A right-angle gearmotor steers a pallet truck's drive wheel, and this part holds it to the underside of a 12 mm steel deck. From the output axis, the deck has a 64 mm wide slot that is open at the front edge, 33 mm ahead, and ends 32 mm behind; the gearmotor's flange, 60 mm across, lies level with the deck's underside, with a 36 mm spigot below it and four M5 threads on a 52 mm circle, at 45°. The ring gear that it drives turns about an axis 152 mm behind, its teeth 29 mm below the deck, and a bearing's rim stands 47 mm behind the output axis. The pinion pushes sideways with up to 3.3 kN, and the mesh must be adjustable at assembly; 200 a year.

The slot leaves nothing under the gearmotor, so a plate bridges it. S235, 10 mm thick and laser-cut, is enough, and zinc plating protects it.

At 128 mm wide, the plate puts its four M8 screws 52 mm either side of the axis, on solid deck. It runs from the deck's front edge to 41 mm behind the axis, 6 mm short of the bearing. With 8 mm screw heads below, 11 mm remain over the ring gear's teeth.

The M8 screws pass through 9 mm holes. Their half millimetre of play lets the fitter slide plate and motor toward the ring gear, set the backlash and tighten. Friction then holds the plate: four screws at about 17 kN, with a coefficient of 0.1, resist 6.8 kN against 3.3.

The seat for the spigot is bored after cutting, to measure 36 H7 with the zinc on, and the screw holes are drilled.

That seat is close because the gearmotor's four M5 screws, at about 7 kN each and with the same coefficient, resist only 2.8 kN against 3.3. In a 36.2 mm hole the gearmotor could slip 0.1 mm on the plate before its spigot bears, and upset the backlash. In the H7 seat the spigot takes the push, and leaves the screws only the output torque, 68 N m against the 73 that their friction holds.

The model, in CadQuery:

```python
"""Steering plate."""

import cadquery as cq

STEER = (2, 22, 130)
STEER_Y = -STEER[0] * (STEER[1] + STEER[2]) / 2
STEER_PLATE_T, STEER_BOLTS = 10, [(k * 52, STEER_Y + y) for k in (-1, 1) for y in (-20, 26)]
GEARHEAD_SPIGOT = 36
GEARHEAD_PCD = 52
CLEAR = {3: 3.4, 4: 4.5, 5: 5.5, 6: 6.6, 8: 9, 10: 11, 12: 13.5}

plate = (
    cq.Workplane("XY")
    .box(128, 74, STEER_PLATE_T, centered=(True, True, False))
    .edges("|Z")
    .fillet(8)
    .translate((0, 4, 0))
)
# H7 with the zinc on: the spigot takes the pinion's push
plate = plate.pushPoints([(0, 0)]).circle(GEARHEAD_SPIGOT / 2).cutBlind(STEER_PLATE_T)
plate = plate.polarArray(GEARHEAD_PCD / 2, 45, 360, 4).circle(CLEAR[5] / 2).cutBlind(STEER_PLATE_T)
plate = (
    plate.pushPoints([(x, y - STEER_Y) for x, y in STEER_BOLTS])
    .circle(CLEAR[8] / 2)  # their play sets the backlash
    .cutBlind(STEER_PLATE_T)
)

result = plate
```
